A table's extension leaf folds in two for storage. This is the core of the half that stays underside down.

- Datum: middle of the fold, on the underside; x across, y outward.
- Finished panel: x = ±200, y = 0 to 600, 25 mm thick, flush with its neighbours.
- 1 mm strips cover the fold and both sides. A 20 mm solid strip with a tongue 7.8 mm thick and 8 mm long closes the outer end.
- Brass pins or sleeves, 10 x 25 mm, sit in both sides at mid-height, y = 80, 440, 520, and carry the panel.
- Three barrel hinges, 16 mm across, enter the fold 16.5 mm at x = 0, ±140. They are bonded.
- Keeper screws, 3.9 mm, enter 14.8 mm at x = −178.3, y = 490 ±7, and x = 178.3, y = 550 ±7.
- Load: 1,000 N on the panel.
- Heated rooms with seasonal damp.
- 2,000 a year.

Pins on both sides must line up all year, so the panel is 25 mm MDF with oak veneer on both faces, like the table tops that it meets. It stays flat, and the tops share its seasonal movement of about 1 mm in length. With 1,000 N in the middle of the 400 mm span, the moment is 100 Nm. Carried by a strip only 200 mm wide, that is 4.8 MPa, well within what MDF bears.

The core is sawn to 398 x 579 mm, which leaves room for the edge strips and the solid end. The end groove is 8 mm wide and 8.5 mm deep.

Hinge holes are 16.1 mm across and 17.5 mm deep from the finished fold. They leave 4.4 mm of board above and below, so the hinges must be glued and not wedged. Pin holes are 10.1 mm across and 26 mm deep from the finished sides. All of these are bored in a jig.

The four keeper pilots, 2.8 x 16 mm, are drilled from the underside and stop 9 mm below the eating surface.

CAD program (CadQuery, mm):

```python
"""Folding panel."""

import cadquery as cq

TOP_T = 25
TOP_R = 600
LEAF_W = 400
LIP_W = 20
CORE_R = TOP_R - LIP_W
GROOVE_W, GROOVE_DEPTH = 8, 8.5  # groove for the lipping
EDGE_T = 1  # oak edging on the joint and fold edges
PIN_Y = (-520, -440, -80, 80, 440, 520)  # brass table pins and sleeves; those with positive y are in this panel
SLEEVE_D = 10
SLEEVE_L = 25
FIT, GLUE_ROOM = 0.1, 1  # room for glue round pins, sleeves and hinges, and under what is glued in a blind hole
PILOT_D = 2.8
PILOT_SHORT = 16
HINGE_X, HINGE_D, HINGE_L = (-140, 0, 140), 16, 16.5  # concealed barrel hinges, bonded in, as spreading them would split the core
LATCH_Y, LATCH_BACK = 550, 14
REVERSED_Y = 490  # the far left latch is turned round, so that the folding panel bears only keepers
WIRE_D = 2
BAIL_END = 28
BAIL_STRETCH = 0.2
HOOK_X = BAIL_END - WIRE_D + BAIL_STRETCH
KEEPER_HOLES = [(HOOK_X + 9.5, -7), (HOOK_X + 9.5, 7)]
SIDES = (-1, 1)

panel = (
    cq.Workplane("XY", origin=(0, EDGE_T, 0))
    .box(LEAF_W - 2 * EDGE_T, CORE_R - EDGE_T, TOP_T, centered=(True, False, False))
)
groove = cq.Workplane("XY", origin=(0, CORE_R, TOP_T / 2)).box(LEAF_W, 2 * GROOVE_DEPTH, GROOVE_W)
panel = panel.cut(groove)

# holes for the pins in one joint edge and the sleeves in the other
for k in SIDES:
    pins = (
        cq.Workplane("YZ", origin=(k * LEAF_W / 2, 0, TOP_T / 2))
        .pushPoints([(y, 0) for y in PIN_Y if y > 0])
        .circle((SLEEVE_D + FIT) / 2)
        .extrude(-k * (SLEEVE_L + GLUE_ROOM))
    )
    panel = panel.cut(pins)

# barrel hinges in the fold edge
hinges = (
    cq.Workplane("XZ", origin=(0, 0, TOP_T / 2))
    .pushPoints([(x, 0) for x in HINGE_X])
    .circle((HINGE_D + FIT) / 2)
    .extrude(-(HINGE_L + GLUE_ROOM))
)
panel = panel.cut(hinges)

# pilot holes for the latch keepers, from below
keepers = (
    cq.Workplane("XY")
    .pushPoints([
        (k * (LEAF_W / 2 + LATCH_BACK - x), y + across)
        for k, y in ((-1, REVERSED_Y), (1, LATCH_Y))
        for x, across in KEEPER_HOLES
    ])
    .circle(PILOT_D / 2)
    .extrude(PILOT_SHORT)
)
panel = panel.cut(keepers)

result = panel
```
